- Job: four of these carry a service robot's neck plate above the deck of its torso frame.
- Datum: the neck's vertical axis, with heights from the shoulder axis. Deck top at z = -69.5 mm; underside of the neck plate at z = 54 mm.
- Places: x = ±38, y = ±36 mm. Deck and plate each have a 4.5 mm hole there for an M4 screw, with 8 mm of deck and 5 mm of plate under the heads.
- A drive stands in the middle of the deck, in a round recess of 91 mm diameter. Each post must stand wholly on the deck outside it.
- Load: head and neck weigh 2.5 kg. The body can lean until that weight acts almost sideways, and the head's cameras must stay steady.
- Indoors, hidden behind covers.
- 200 a year.

The two faces fix the length at 123.5 mm, so the free choice is the diameter. The post's centre is √(38² + 36²) = 52.3 mm from the axis and the recess ends at 45.5 mm, so anything over 13.7 mm would overhang. I take 12 mm bar, which keeps its drawn surface and only needs cutting, facing and tapping on a lathe.

Stiffness decides whether that is enough. With clamped ends each post gives 12EI/L³ = 12 × 69,000 × 1,018 / 123.5³ = 447 N/mm, so four give about 1,800 N/mm. The head's 25 N moves them by less than 0.02 mm.

Each end has an M4 thread 9 mm deep, with 4 mm of metal round it. The ends are alike, so a post can't go in upside down. Aluminium 6061, anodised, is ample for this load.

The part in FreeCAD (millimetres):

```python
"""Neck post, drawn about its own axis instead of the neck's; heights are from the shoulder axis."""

import math
import FreeCAD as App
import Part
from FreeCAD import Vector

ANKLE_Z, SHIN, THIGH = 320, 370, 360
KNEE_Z = ANKLE_Z + SHIN
HIP_Z = KNEE_Z + THIGH
PELVIS, WAIST_RISE, YAW_RISE = 113, 103, 70.5  # hip to waist pitch, on to waist roll, on to the yaw drive's face
SHOULDER_Z = 1410
NECK_SEAT = 54
PITCH = {2: 0.4, 2.5: 0.45, 3: 0.5, 4: 0.7, 5: 0.8, 6: 1, 8: 1.25}


def rod(d, a, b):
    way = Vector(0, 0, math.copysign(1, b - a))
    return Part.makeCylinder(d / 2, abs(b - a), Vector(0, 0, a), way)


def tapped(m, mouth, end):
    """A blind thread from mouth to end; its tap drill goes three pitches further."""
    core, tip = m - PITCH[m], end + math.copysign(3 * PITCH[m], end - mouth)
    return rod(m, mouth, end).fuse(rod(core, mouth, tip)).removeSplitter()


YAW_FACE = HIP_Z + PELVIS + WAIST_RISE + YAW_RISE - SHOULDER_Z
DECK_HIGH = YAW_FACE + 4
POST_D = 12


def make_neck_post():
    post = rod(POST_D, DECK_HIGH, NECK_SEAT)
    post = post.cut(tapped(4, DECK_HIGH, DECK_HIGH + 9))
    post = post.cut(tapped(4, NECK_SEAT, NECK_SEAT - 9))
    return post.removeSplitter()


result = make_neck_post()
Part.show(result)
```
